A tilting drum turns on a journal in a clamp ring. This part keeps the journal from sliding out forward and limits the swing to 45° each side of level.

- Datum: the pivot axis and the ring's rear face, with distances to the rear.
- Ring: fixed, bore 50 mm.
- Journal: turns with the drum and ends 0.4 mm behind the ring. Four M4 screws at (±17, ±8), across and along the flask's axis, pass through it in 4.5 mm holes and hold the part to it.
- Fixed legs: two, 11.3 mm thick here, with centres 33 mm from the axis, 65° to each side of the line that points away from the flask when the drum is level. A third leg of the same size and radius stands farther round.
- Behind: a flat slide at 11.2 mm.
- Cable: 4 mm, through the centre, in a grommet for a 10 mm hole in 2.5 mm sheet.
- Load: 60 N by hand at the flask's far end, 259 mm from the pivot.
- 2,000 a year.

Retaining and stopping can share one flat piece, because journal and plate turn together while the legs stand still. A disc 53 mm across overlaps the ring's 50 mm bore by 1.5 mm all round, and when centred passes the legs with 0.8 mm to spare. It needs that much, because the 4.5 mm holes, here and in the journal, each leave 0.25 mm of play around the screws, so the plate can sit 0.5 mm off centre. That still leaves 0.3 mm at the legs and 1 mm of overlap on the ring, where the rim of a 54 mm disc could catch a leg by 0.2 mm.

From the disc a tab reaches out to 34 mm, just past the point where it touches a leg. The legs stand 65° from the middle and each takes up 9.9° of that, so a tab of 10.1° to each side leaves 45° of swing when the plate is centred. If it sits 0.5 mm to one side, the tab meets one leg about 1° early and the other about 1° late (0.5 / 32.5 = 0.015 rad).

A push of 60 N at 259 mm is 15.5 N·m, or about 480 N on the tab at 32.5 mm. At its root, 6 mm further in, the tab is 9.3 mm wide and 2.5 mm thick: 480 × 6 / 36 mm³ = 80 MPa, safe in stainless steel 304.

The sheet is 2.5 mm, as the grommet needs, with a 10 mm hole for it and four of 4.5 mm for the screws. It is laser-cut flat and tumbled to remove burrs.

CAD program (FreeCAD, mm):

```python
"""Stop plate. Keeps the journal in; its tab swings between two fixed legs.

z = 0 is the plate's rear face, 2.9 mm behind the ring, and z runs forward; -y points away from the flask.
HEAD_SEAM and JOURNAL_END are measured forward from a plane 6 mm behind the ring.
"""

import FreeCAD as App
import Part
from FreeCAD import Vector
from math import asin, cos, degrees, radians, sin, tan

TILT_MOST = 45
HEAD_SEAM = 18
JOURNAL_D, JOURNAL_END, JOURNAL_SCREWS = 50, 5.6, [(x, s) for x in (-17, 17) for s in (-8, 8)]
LEG_D, LEG_R, LEG_ANGLE, STOP_T, GROMMET_D = 12, 33, 65, 2.5, 10


def on_ball(r, z, angle):
    """A point on a circle of radius r about (0, z) in the plate's plane, so many degrees from +x."""
    return Vector(r * cos(radians(angle)), z + r * sin(radians(angle)), 0)


leg = LEG_D / 2 - (HEAD_SEAM - JOURNAL_END) * tan(radians(1.5))
half = LEG_ANGLE - TILT_MOST - degrees(asin(leg / LEG_R))

# The disc and its tab, as one outline
rim = JOURNAL_D / 2 + 1.5  # clears the legs even when the screws' play puts it 0.5 off centre
rim_left, rim_right = on_ball(rim, 0, -90 - half), on_ball(rim, 0, -90 + half)
tab_left, tab_right = on_ball(34, 0, -90 - half), on_ball(34, 0, -90 + half)
outline = Part.Wire([
    Part.LineSegment(rim_left, tab_left).toShape(),
    Part.Arc(tab_left, Vector(0, -34, 0), tab_right).toShape(),
    Part.LineSegment(tab_right, rim_right).toShape(),
    Part.Arc(rim_right, Vector(0, rim, 0), rim_left).toShape(),
])
plate = Part.Face(outline).extrude(Vector(0, 0, STOP_T))

holes = [Part.makeCylinder(GROMMET_D / 2, STOP_T)]
holes += [Part.makeCylinder(4.5 / 2, STOP_T, Vector(x, y, 0)) for x, y in JOURNAL_SCREWS]
plate = plate.cut(holes)

result = plate
Part.show(result)
```
